- Sets a gripper at its working distance below a robot's tool flange, centred and clocked.
- Datum: the flange's face, to ISO 9409-1-50-4-M6. It has a 31.5 mm recess 6 deep, four M6 threads on a 50 mm circle at 45°, and a 6 mm dowel hole 7 deep at 0°, 25 mm from the axis.
- The gripper's face lies 18 mm below the datum, with the same recess and dowel hole. Its long M6 screws come from below and end in the flange.
- One 6 mm dowel, 30 mm long, is to clock all three pieces.
- Load: 10 kg hung below, and up to 55 N m about the axis.
- Every gram here is taken from the payload.
- 300 a year.

Both neighbours have the same face, so the spacer is a disc 18 mm thick with a 31.46 mm spigot on each side. The spigots are 4 mm long in recesses 6 deep: they centre, while the flat faces carry the load.

Four 6.6 mm holes let the gripper's screws pass to the flange, so the spacer needs no threads or screws of its own. The dowel hole is reamed right through. A 30 mm dowel then stands 5 mm into the flange and 7 into the gripper, and one pin clocks the stack.

Mass decides the material. In 6061-T6 the piece weighs about 0.15 kg; steel would take 0.45 kg from the payload. A 20 mm bore through the middle removes metal that carries nothing. It is turned from both sides to 66 mm across, then drilled and reamed.

The model, in FreeCAD:

```python
"""Tool spacer. z = 0 is the gripper's face; the datum, the flange's face, is z = 18."""

import math
import FreeCAD as App
import Part
from FreeCAD import Vector

FIT = 0.04
LEAD_IN = 0.5
CLEAR = {3: 3.4, 4: 4.5, 5: 5.5, 6: 6.6, 8: 9, 10: 11}
UP = Vector(0, 0, 1)
ISO_CIRCLE = 50
ISO_PILOT = 31.5
ISO_PIN = 6
FLANGE_D = 68
SPACER_THICK = 18


def polar(radius, angle):
    return radius * math.cos(math.radians(angle)), radius * math.sin(math.radians(angle))


def circle_of(diameter, count, z):
    """Points on a bolt circle, which straddle the x axis."""
    first = 180 / count
    return [Vector(*polar(diameter / 2, first + 360 * k / count), z) for k in range(count)]


def chamfered(points):
    """The corners of a polygon; a third number at a corner is its chamfer."""
    out = []
    for k, (u, v, *size) in enumerate(points):
        if not size:
            out.append((u, v))
            continue
        for other in (points[k - 1], points[(k + 1) % len(points)]):
            share = size[0] / math.dist((u, v), other[:2])
            out.append((u + (other[0] - u) * share, v + (other[1] - v) * share))
    return out


def turn(points):
    """Revolves a half section of (radius, height) about z."""
    corners = [Vector(r, 0, z) for r, z in chamfered(points)]
    section = Part.Face(Part.makePolygon(corners + corners[:1]))
    return section.revolve(Vector(0, 0, 0), UP, 360)


def drill(points, d, depth):
    """Holes that start at points and go down."""
    return [Part.makeCylinder(d / 2, depth, p, -UP) for p in points]


def spigot(diameter, play=FIT):
    return (diameter - play) / 2


ISO_SPIGOT = 4
TOOL_SPACER = [
    (10, -ISO_SPIGOT),
    (spigot(ISO_PILOT), -ISO_SPIGOT, LEAD_IN),
    (spigot(ISO_PILOT), 0),
    (FLANGE_D / 2 - 1, 0, LEAD_IN),
    (FLANGE_D / 2 - 1, SPACER_THICK, 1.5),
    (spigot(ISO_PILOT), SPACER_THICK),
    (spigot(ISO_PILOT), SPACER_THICK + ISO_SPIGOT, LEAD_IN),
    (10, SPACER_THICK + ISO_SPIGOT),
]
SPACER_HOLES = drill(circle_of(ISO_CIRCLE, 4, SPACER_THICK), CLEAR[6], SPACER_THICK)
SPACER_DOWEL = drill([Vector(ISO_CIRCLE / 2, 0, SPACER_THICK)], ISO_PIN, SPACER_THICK)

result = turn(TOOL_SPACER).cut(SPACER_HOLES + SPACER_DOWEL)
Part.show(result)
```
